A hydraulic cylinder hangs between two plates on a pair of short pivot pins, one each side. This is the pin.

Measure outward from the cylinder block's side face. The block is tapped M16 × 1.5, with 16 mm of usable depth. The plate is 8 mm thick and starts at 0.5 mm. A bronze-lined bush, 20 mm bore and 10 mm long, sits in it from 0.5 to 10.5 mm, so its last 2 mm stand out of the plate. Beyond the bush the space is open for 15 mm. The cylinder has a 40 mm bore and can reach 170 bar, so it pushes with 21.4 kN, half on each pin, and it rocks slightly as it works.

The pin must go in from outside, after the cylinder is in place, and must not work loose. 200 a year, outdoors.

Each pin takes 10.7 kN at the middle of the bush, 5.5 mm from the block. That is 59 N m of bending at the thread, the weakest place. The pin is therefore tightened hard against a shoulder, so the joint carries the bending rather than the thread alone. With 40 kN of preload, the 20 mm shoulder round the M16 thread stays shut up to about 160 N m.

42CrMo4 suits that preload: over the 13.8 mm relief groove it makes 267 N/mm². The pin reaches 16 mm into the block, one diameter. The groove and the end chamfer leave about 12 mm of full thread, which the preload shears at about 100 N/mm²; steel bears that easily. Threadlocker keeps the pin from working loose as the cylinder rocks.

The journal is 19.96 mm in diameter and 10.9 mm long, which leaves 0.4 mm of end play past the bush. The plate backs only 8 mm of the bush, so bearing pressure is 10,700 / (20 × 8) = 67 N/mm². That also brings the load nearer the block than the 5.5 mm reckoned above, which is on the safe side.

A 36 mm head, 8 mm thick, covers the bush and has a 10 mm hexagon socket for tightening from outside. The pin is turned, threaded, broached and zinc plated.

CAD program (OpenSCAD, mm):

```openscad
/*
Trunnion pin. Screwed one diameter deep into the cylinder's block. 40 kN of preload keeps its shoulder shut up to 160 N m; relief pressure asks 60.
*/

$fn = 96;

INNER_W = 80;
PIN_D = 20;
END_PLAY = 0.4;
PIN_FIT = 0.04;
PIN_CAP_D = 36;
CHEEK_Y = INNER_W / 2;
ROCKER_T = 10;
// ends of a trunnion's journal
TRUNNION_SEAT = CHEEK_Y - 0.5;
TRUNNION_HALF = CHEEK_Y + ROCKER_T + END_PLAY;
TRUNNION_THREAD = 16;
TRUNNION_DEPTH = 16;
TRUNNION_HEAD = 8;
TRUNNION_KEY = 10;
TRUNNION_RELIEF = [13.8, 2.65];  // root diameter, width

journal = TRUNNION_HALF - TRUNNION_SEAT;
top = journal + TRUNNION_HEAD;
eps = 0.01;

// A blind hole down from the origin, with the drill's point.
module drilled(d, depth) {
    rotate_extrude()
        polygon([
            [0, eps],
            [0, -depth - d / 2 / tan(59)],
            [d / 2, -depth],
            [d / 2, eps]
        ]);
}

// The turned piece, with the relief groove under its shoulder.
module trunnion_blank() {
    thread_r = TRUNNION_THREAD / 2;
    root_r = TRUNNION_RELIEF[0] / 2;
    width = TRUNNION_RELIEF[1];
    journal_r = (PIN_D - PIN_FIT) / 2;
    cap_r = PIN_CAP_D / 2;

    rotate_extrude()
        polygon([
            [0, -TRUNNION_DEPTH],
            [thread_r - 1, -TRUNNION_DEPTH],
            [thread_r, -TRUNNION_DEPTH + 1],
            [thread_r, -width],
            [root_r, -width],
            [root_r, 0],
            [journal_r, 0],
            [journal_r, journal],
            [cap_r, journal],
            [cap_r, top - 2],
            [cap_r - 2, top],
            [0, top]
        ]);
}

// A hexagon down from the origin; key is its width across flats.
module hex_socket(key, depth) {
    translate([0, 0, -depth])
        cylinder(r = key / 2 / cos(30), h = depth + eps, $fn = 6);
}

difference() {
    trunnion_blank();
    translate([0, 0, top]) {
        drilled(TRUNNION_KEY, TRUNNION_HEAD + 2);
        hex_socket(TRUNNION_KEY + 0.1, TRUNNION_HEAD - 1);
    }
}
```
